- The pull for a drone's cargo door, used by ward staff, often in gloves.
- It stands on the outer face of a 1.2 mm door sheet. An M4 screw comes from behind and reaches 5.8 mm past that face.
- When the door hangs fully open, the ground is about 13 mm from its outer face at this place, and the knob may touch it.
- Pull: up to 100 N, straight out.
- Unlatched, the door turns against 0.8 N m of friction in its hinge, 246 mm below the knob.
- Rain, and disinfectant wipes.
- 200 a year.

The ground leaves about 13 mm, so the knob is 12 mm high and has to offer its grip within that. A head of 24 mm stands on a neck of 14 mm, 4 mm long. The gap behind the head is only 4 mm, too narrow for a gloved fingertip, so the 5 mm overhang is no hook: fingers pinch the head by its rim, from any side. The unlatched door needs 0.8 N m / 0.246 m, about 3.3 N; a pinch of 20 N holds 2 × 0.2 × 20 = 8 N at a friction of 0.2. Both rims of the head are rounded to 2 mm, for gloves and for the touch on the ground.

A round shape means plain turning from 6061 bar: neck and thread first, then the rounded face. Anodising stands up to rain and wiping.

The M4 thread is blind, so the face stays closed and easy to clean. It is 7.3 mm deep for a screw that enters by 5.8 mm, and the drill stops 1.9 mm short of the face. At 100 N the engaged thread, taken as half of π × 4 × 5.8 mm², is sheared by about 3 MPa, so aluminium needs no insert.

CAD program (OpenSCAD, mm):

```openscad
// Door knob.

$fn = 96;

TAP_OVERRUN = 4;  // pitches drilled past a blind thread
KNOB_D = 24;
KNOB_H = 12;
KNOB_NECK = [14, 4];  // diameter, height
KNOB_ROUND = 2;
KNOB_THREAD = 7.3;
eps = 0.01;

function pitch(d) = lookup(d, [[3, 0.5], [4, 0.7], [6, 1]]);

// Blind hole going up from z = 0
module tapped_hole(d, depth) {
    translate([0, 0, -eps])
        cylinder(d = d, h = depth + eps);
    translate([0, 0, -eps])
        cylinder(d = d - pitch(d), h = depth + TAP_OVERRUN * pitch(d) + eps);
}

// Disc with both rims rounded
module rounded_disc(d, h, r) {
    rotate_extrude()
        hull() {
            square([d / 2 - r, h]);
            for (y = [r, h - r])
                translate([d / 2 - r, y])
                    circle(r);
        }
}

difference() {
    union() {
        cylinder(d = KNOB_NECK[0], h = KNOB_NECK[1] + eps);
        translate([0, 0, KNOB_NECK[1]])
            rounded_disc(KNOB_D, KNOB_H - KNOB_NECK[1], KNOB_ROUND);
    }
    tapped_hole(4, KNOB_THREAD);
}
```
